- Joins a robot's forearm to the reducer that rolls it. Datum: the reducer's output face and axis.
- Reducer: 36 mm pilot, 2 mm high; eight M5 threads, 10 mm deep, on a 54 mm circle at 0°, 45° and so on; a 4 mm locating hole on that circle at 22.5°.
- Forearm: its seat is 22 mm ahead. It has a 66 mm spigot, 3 mm long, eight M6 screws on a 78 mm circle from 0°, and a 4 mm dowel hole there at 67.5°. It covers the reducer's screws once it is on.
- A steel stop dog, 14 mm wide, sits at 122° on a flat 43 mm from the axis. Its two M5 screws are 4.5 and 15 mm ahead of the datum.
- Twist: 100 N m peak, also through the dog. Bending: 425 N m, the elbow drive's peak.
- Coolant mist; 100 a year.

Two screw circles have to pass each other in 22 mm, and everything is round about one axis, so I turn a 94 mm disc from 6061-T6 bar. The pilots, 36 mm behind and 66 mm in front, keep the forearm true to the reducer.

The reducer's screws go in from the front. Their heads sink 6.5 mm below the floor of the 66 mm recess, so the forearm's spigot clears them, and 12 mm of metal stays clamped. At 8 kN each and a friction of 0.15 they hold 9.6 kN; the twist asks 100 / 0.027 = 3.7 kN. The bending adds 2 × 425 / (8 × 0.027) = 3.9 kN to the worst screw.

The forearm's M6 threads are 12 mm deep, outside the recess. The dog lies in a milled slot 14.04 mm wide and 4 mm deep, whose sides take the blow. Both locating holes are reamed 0.02 mm under size, so their pins are pressed in on the bench, away from the reducer. The disc has a 24 mm bore.

CAD program (CadQuery, mm):

```python
"""J4 adapter."""

import math
import cadquery as cq

PITCH = {2.5: 0.45, 3: 0.5, 4: 0.7, 5: 0.8, 6: 1, 8: 1.25, 10: 1.5, 12: 1.75, 16: 2}
TAP_DRILL = {2.5: 2.05, 3: 2.5, 4: 3.3, 5: 4.2, 6: 5, 8: 6.8, 10: 8.5, 12: 10.2, 16: 14}
CLEARANCE = {2.5: 2.9, 3: 3.4, 4: 4.5, 5: 5.5, 6: 6.6, 8: 9, 10: 11, 12: 13.5, 16: 17.5}
HEAD_SEAT = {3: 6, 4: 8, 5: 9.5, 6: 11, 8: 14}  # counterbores for ISO 4762
LEAD = 0.5
TIGHT = -0.02
PILOT_PLAY = 0.04
EVEN_8 = tuple(range(0, 360, 45))


class WAVE_102:
    """Closed reducer; its case's rear face lies on z = 0, its output faces up."""
    length = 30
    proud = 3  # output face above the case
    boss = (36, 2)  # output pilot: diameter, height
    threads = ((27, EVEN_8, 5, 10),)  # output screws, each pattern: radius, angles, thread, depth
    dowel = (27, 22.5, 4, 5)  # radius, angle, diameter, depth on either side


J4_DOG_TURN = 122
J4_DOG_W = 14
J4_DOG_SEAT = 43
J4_DOG_BOLTS = (37.5, 48)
ADAPTER_D, ADAPTER_T = 94, 22
ADAPTER_PILOT, ADAPTER_BORE = 66, 24
FLANGE_BOLT_R, FLANGE_PILOT_H = 39, 3


def polar(r, angle):
    return r * math.cos(math.radians(angle)), r * math.sin(math.radians(angle))


def ring(r, angles):
    return [polar(r, a) for a in angles]


def top(z):
    return cq.Plane((0, 0, z), (1, 0, 0), (0, 0, 1))


def under(z):
    """A face that looks down; its y runs the other way."""
    return cq.Plane((0, 0, z), (1, 0, 0), (0, 0, -1))


def radial(r, angle, z):
    """A face that looks away from the axis; its x runs along it."""
    return cq.Plane((*polar(r, angle), z), (0, 0, 1), (*polar(1, angle), 0))


def flipped(points):
    return [(x, -y) for x, y in points]


def stepped(face, at, d, depth, core, end):
    """Cutter for blind holes that go in from a face and narrow to their drill's diameter."""
    wide = cq.Workplane(face).pushPoints(at).circle(d / 2).extrude(-depth)
    narrow = cq.Workplane(face).pushPoints(at).circle(core / 2).extrude(-end)
    return wide.union(narrow)


def tapped(face, at, m, depth):
    # the tap drill goes three pitches further
    return stepped(face, at, m, depth, TAP_DRILL[m], depth + 3 * PITCH[m])


def tight(face, at, d, depth):
    # and the reamer's drill half a millimetre
    return stepped(face, at, d + TIGHT, depth, d + TIGHT - 0.2, depth + 0.5)


def output_bolts(unit, pattern=0):
    return ring(*unit.threads[pattern][:2])


def output_dowel(unit):
    return [polar(*unit.dowel[:2])]


ADAPTER_AT = WAVE_102.length + WAVE_102.proud
ROOT_AT = ADAPTER_AT + ADAPTER_T
FLANGE_BOLTS, FLANGE_DOWEL = ring(FLANGE_BOLT_R, EVEN_8), [polar(FLANGE_BOLT_R, 67.5)]
ADAPTER_OUTLINE = [(ADAPTER_BORE / 2, WAVE_102.boss[1] + 0.5), (WAVE_102.boss[0] / 2, WAVE_102.boss[1] + 0.5), (WAVE_102.boss[0] / 2, LEAD), (WAVE_102.boss[0] / 2 + LEAD, 0),
                   (ADAPTER_D / 2 - LEAD, 0), (ADAPTER_D / 2, LEAD), (ADAPTER_D / 2, ADAPTER_T - LEAD), (ADAPTER_D / 2 - LEAD, ADAPTER_T),
                   (ADAPTER_PILOT / 2 + LEAD, ADAPTER_T), (ADAPTER_PILOT / 2, ADAPTER_T - LEAD), (ADAPTER_PILOT / 2, ADAPTER_T - FLANGE_PILOT_H - 0.5), (ADAPTER_BORE / 2, ADAPTER_T - FLANGE_PILOT_H - 0.5)]
DOG_FLAT = radial(J4_DOG_SEAT, J4_DOG_TURN, -ADAPTER_AT)

adapter = cq.Workplane("XZ").polyline(ADAPTER_OUTLINE).close().revolve(360, (0, 0, 0), (0, 1, 0))

# slot for the stop dog
adapter = adapter.cut(cq.Workplane(DOG_FLAT).box(4 * ROOT_AT, J4_DOG_W + PILOT_PLAY, 5, centered=(True, True, False)))

# Output screws
adapter = (
    adapter.copyWorkplane(cq.Workplane(top(ADAPTER_T - FLANGE_PILOT_H - 0.5)))
    .pushPoints(output_bolts(WAVE_102))
    .cboreHole(CLEARANCE[5], HEAD_SEAT[5], 6.5)
)

adapter = (
    adapter
    .cut(tapped(top(ADAPTER_T), FLANGE_BOLTS, 6, 12))  # Forearm screws
    .cut(tight(top(ADAPTER_T), FLANGE_DOWEL, 4, 5))  # Forearm dowel
    .cut(tight(under(0), flipped(output_dowel(WAVE_102)), WAVE_102.dowel[2], WAVE_102.dowel[3] + 0.5))  # Output dowel
    .cut(tapped(DOG_FLAT, [(z, 0) for z in J4_DOG_BOLTS], 5, 9))  # Stop dog screws
)

result = adapter
```
